The pool robot collects its dirt in a lift-out basket holding at least 4 litres; 20,000 a year. Wet and full it weighs 50 N, hung from its lid.

Datum: the seat, on the centre line midway between the axles, y forward. The bay around it is 113 mm high and narrowest at its top: rear wall at y = -63.2, sides at x = ±92.7, front corners cut from (92.7, 46) to (43.5, 114.7). Guide ribs there leave ±89.4. An inlet, 118 x 26 mm outside at its foot, narrowing upward by 1 degree a side and centred at y = 45, stands 15 mm above the seat; water enters there at up to 19 m3/h. A silicone flap, 124 x 47 x 1.5 mm, must close the way back. It has 6.2 mm holes at (±40, 22) under a 2 mm strip with 4 mm holes.

The lid closes at 177 mm. Its latches hang at x = ±90.3, y = 12, with windows 15 mm wide starting 14.2 mm below that. PP mesh, 150 micron, lines the walls.

The mesh is polypropylene and has to be heat-sealed in, so the basket is polypropylene too, which also stands chlorine.

It follows the bay's six-sided plan and narrows downward by 1.2 degrees. That releases it from the mould and lets it drop past the guide ribs without jamming. With 2.4 mm walls it holds about 4.4 litres.

Three rows of windows, 39 in all, open roughly 670 cm2. At 19 m3/h the water passes them at under 0.1 m/s, so dirt isn't forced into the mesh. Bars 5 mm wide between the windows give the mesh its sealing face.

A chimney slips over the inlet with 0.5 mm of room and rises 33 mm, so settled dirt lies below its mouth and the flap closes on its rim. Two bosses hold the flap. Their 6 mm spigots are 1.2 mm high, so the strip stops there and squeezes the 1.5 mm sheet by a fifth, however hard the screws are driven.

A 14 mm lug on each side gives the lid's latches a ledge.

The model, in CadQuery:

```python
"""Basket. Heights are measured from the pool floor: the seat lies at z = 17."""

import math
import cadquery as cq

BELLY_Z = 11
SEAT_Z = 17      # the basket stands here
BASKET = ((90, -64, 7), (90, 45, 10), (42, 112, 10), (-42, 112, 10), (-90, 45, 10), (-90, -64, 7))
BASKET_TOP = 194
BASKET_WALL = 2.4
BASKET_DRAFT = 1.2
INLET_Y, INLET, CHIMNEY_Z = 45, (114, 22), 50
INLET_SCREWS = ((-40, 22), (40, 22))
FLAP_SPIGOT = (6, 1.2)
CATCH_X, CATCH_Y, CATCH_Z = BASKET[0][0] + 0.3, 12, BASKET_TOP - 14      # the inside of the lid's latches, and the ledge of the basket's lugs
CATCH = 1.7
CATCH_W = 14
PILOT_D = 2.8
PILOT_L = 11
Z = cq.Vector(0, 0, 1)


def slope(degrees):
    return math.tan(math.radians(degrees))


def rect(w, h, r=0, at=(0, 0)):
    return [(at[0] + i * w / 2, at[1] + j * h / 2, r) for i, j in ((1, -1), (1, 1), (-1, 1), (-1, -1))]


def corners(points):
    """Each corner (u, v, radius) with the directions into it and out of it."""
    p = [cq.Vector(u, v, 0) for u, v, _ in points]
    return [(p[k], q[2], (p[k] - p[k - 1]).normalized(), (p[(k + 1) % len(p)] - p[k]).normalized()) for k, q in enumerate(points)]


def inset(points, by):
    """The same outline, smaller by so much all round."""
    moved = [(p + Z.cross(a + b) * (by / (1 + a.dot(b))), r - by) for p, r, a, b in corners(points)]
    return [(p.x, p.y, r) for p, r in moved]


def outline(points):
    """A closed wire through rounded corners."""
    path = cq.Workplane("XY")
    for k, (p, r, a, b) in enumerate(corners(points)):
        half = math.acos(max(-1, min(1, a.dot(b)))) / 2
        start = p - a * (r * math.tan(half))
        middle = p + (b - a).normalized() * (r * (1 / math.cos(half) - 1))
        end = p + b * (r * math.tan(half))
        path = path.lineTo(start.x, start.y) if k else path.moveTo(start.x, start.y)
        path = path.threePointArc((middle.x, middle.y), (end.x, end.y))
    return path.close().val()


def prism(points, root, tip, draft):
    """An outline drawn from height root to height tip; it narrows toward the tip by its draft."""
    base = outline(points).moved(cq.Location((0, 0, root)))
    end = outline(inset(points, abs(tip - root) * slope(draft))).moved(cq.Location((0, 0, tip)))
    return cq.Workplane(obj=cq.Solid.makeLoft([base, end], True))


def basket_shape(by, z0, z1):
    return prism(inset(BASKET, by + (BASKET_TOP - z1) * slope(BASKET_DRAFT)), z1, z0, BASKET_DRAFT)


def basket_windows(reach=6):
    """The mesh windows, each cut along x or y."""
    windows = []
    for (p, _, _, along), (q, *_) in zip(corners(BASKET), corners([*BASKET[1:], BASKET[0]])):
        normal, free = along.cross(Z), (q - p).Length - 22
        count = math.ceil(free / 58)
        wide = (free + 5) / count
        if abs(along.y) > 0.5:
            way = cq.Vector(math.copysign(1, along.y), 0, 0)
        else:
            way = cq.Vector(0, -math.copysign(1, along.x), 0)
        plane = cq.Plane((p + q) * 0.5 - normal * 3 - way * 5, along, normal)
        for k in range(count):
            for z in (50, 102, 154):
                pane = outline(rect(wide - 5, 47, 3, ((k - (count - 1) / 2) * wide, z)))
                face = cq.Face.makeFromWires(pane.moved(cq.Location(plane)))
                windows.append(cq.Solid.extrudeLinear(face, way * (5 + reach)))
    return cq.Compound.makeCompound(windows)


def chimney(by=0, z0=SEAT_Z, z1=CHIMNEY_Z):
    return prism(inset(rect(*INLET, 5, (0, INLET_Y)), -2.7 - by + (z0 - BELLY_Z) * slope(1)), z0, z1, 1)


floor = SEAT_Z + BASKET_WALL
lug = [(CATCH_X - 1.2, CATCH_Z), (CATCH_X + CATCH, CATCH_Z), (CATCH_X + CATCH, CATCH_Z + 1), (CATCH_X - 1.2, CATCH_Z + 6)]
lug_right = cq.Workplane("XZ", origin=(0, CATCH_Y, 0)).polyline(lug).close().extrude(CATCH_W / 2, both=True)

basket = (
    basket_shape(0, SEAT_Z, BASKET_TOP)
    .union(lug_right)
    .union(lug_right.mirror("YZ"))
    .cut(basket_shape(BASKET_WALL, floor, BASKET_TOP + 1))
    .cut(basket_windows())
    .union(chimney(BASKET_WALL))
    .cut(chimney(0, SEAT_Z - 1, CHIMNEY_Z + 1))
)

# screw bosses, each with a spigot for the flap
boss_l = CHIMNEY_Z - floor + 1
for x, y in INLET_SCREWS:
    boss = cq.Solid.makeCone(4, 4 + boss_l * slope(0.7), boss_l, cq.Vector(x, y, CHIMNEY_Z), cq.Vector(0, 0, -1))
    spigot = cq.Workplane("XY", origin=(x, y, CHIMNEY_Z)).circle(FLAP_SPIGOT[0] / 2).extrude(FLAP_SPIGOT[1])
    basket = basket.union(cq.Workplane(obj=boss)).union(spigot)

# pilot holes; past the screw's reach they go on with draft, to core the boss
pilot_top = CHIMNEY_Z + FLAP_SPIGOT[1]
core_l = CHIMNEY_Z - floor - PILOT_L
for x, y in INLET_SCREWS:
    pilot = cq.Workplane("XY", origin=(x, y, pilot_top)).circle(PILOT_D / 2).extrude(-PILOT_L)
    core = cq.Solid.makeCone(PILOT_D / 2, PILOT_D / 2 - core_l * slope(0.8), core_l, cq.Vector(x, y, pilot_top - PILOT_L), cq.Vector(0, 0, -1))
    basket = basket.cut(pilot).cut(cq.Workplane(obj=core))

result = basket
```
